What touches the ground under a drone's leg? That is your part. The leg is a carbon tube, 16 mm outside and 14 mm inside, with a bare cut end. It leans 13 degrees from plumb, and users may turn it so that the lean changes. With the craft standing, the centre of the tube's end is 10.6 mm above the floor.

A hard landing brings 51.5 N upward and 20 N sideways. The foot must soften that, protect the tube's end, stay on in flight, and come off by hand when worn. It lives outdoors, on grass and tarmac, and sometimes in a car at 60 °C. We use 480 a year.

The lean can change, so the foot is a ball: it meets the floor in the same way at any angle. A 27 mm ball with its centre 2.9 mm above the tube's end gives the required height.

EPDM stands sun, ozone and 60 °C. It is pressed in a two-part mould that parts round the ball's equator, simple enough for 480 a year.

The bore is 15.4 mm, 0.6 mm under the tube, and takes in 20 mm of it. Eight ribs, 0.4 mm high at the bottom, add grip. They fade out toward the mouth, so the tube starts easily and the mould's core draws out. No fastener is needed; the pull-off force has to be tested.

The tube's rim lands on about 8 mm of rubber. Under its open middle a round air pocket, 5 mm deep, lets the foot give on landing and leaves 5.6 mm of rubber below. A conical neck supports the mouth.

The model, in FreeCAD:

```python
"""Foot. A rubber ball with a conical neck, about the ball's centre."""

import math
import FreeCAD as App
import Part
from FreeCAD import Vector

ARM_HEIGHT = 225
LEG_LEAN = 13
TUBE_D = 16
LEG_LENGTH = 208
LEG_START = 12  # from the arm's axis
LEAD_IN = 0.5
BALL_D = 27
NECK_D, NECK_HEIGHT = 18.5, 17
FOOT_GRIP = 0.6  # the rubber's bore is so much under the tube
RIBS, RIB_HEIGHT, RIB_ROUND, RIB_LENGTH = 8, 0.4, 1.5, 16  # grip ribs that fade out toward the bore's mouth
CUSHION_D = 10  # air pocket under the tube's end
LEAN = math.radians(LEG_LEAN)
LEG_REACH = (ARM_HEIGHT - BALL_D / 2) / math.cos(LEAN)  # from the arm's axis to the ball's centre
FOOT_FLOOR = LEG_REACH - LEG_START - LEG_LENGTH  # the tube's end, from the ball's centre: negative, as it lies just below

ball, bore, cushion = BALL_D / 2, (TUBE_D - FOOT_GRIP) / 2, CUSHION_D / 2
rim = Vector(NECK_D / 2, 0, NECK_HEIGHT)
turn = App.Rotation(Vector(0, 1, 0), math.degrees(math.acos(ball / rim.Length)))
touch = turn.multVec(rim * (ball / rim.Length))

bottom = Vector(0, 0, -ball)
cushion_edge = Vector(cushion, 0, FOOT_FLOOR)
cushion_middle = Vector(cushion * math.sqrt(0.5), 0, FOOT_FLOOR - cushion * math.sqrt(0.5))
cushion_bottom = Vector(0, 0, FOOT_FLOOR - cushion)
walls = Part.makePolygon([
    touch,
    rim,
    Vector(bore + LEAD_IN, 0, NECK_HEIGHT),
    Vector(bore, 0, NECK_HEIGHT - LEAD_IN),
    Vector(bore, 0, FOOT_FLOOR),
    cushion_edge,
])
profile = Part.Wire([
    Part.Arc(bottom, Vector(ball, 0, 0), touch).toShape(),
    *walls.Edges,
    Part.Arc(cushion_edge, cushion_middle, cushion_bottom).toShape(),
    Part.LineSegment(cushion_bottom, bottom).toShape(),
])
foot = Part.Face(profile).revolve(Vector(0, 0, 0), Vector(0, 0, 1), 360)

rib = Part.makeCone(RIB_ROUND, RIB_ROUND - LEAD_IN, RIB_LENGTH, Vector(bore - RIB_HEIGHT + RIB_ROUND, 0, FOOT_FLOOR))
ribs = [rib.rotated(Vector(0, 0, 0), Vector(0, 0, 1), (i + 0.5) * 360 / RIBS) for i in range(RIBS)]

result = foot.multiFuse(ribs).removeSplitter()
Part.show(result)
```
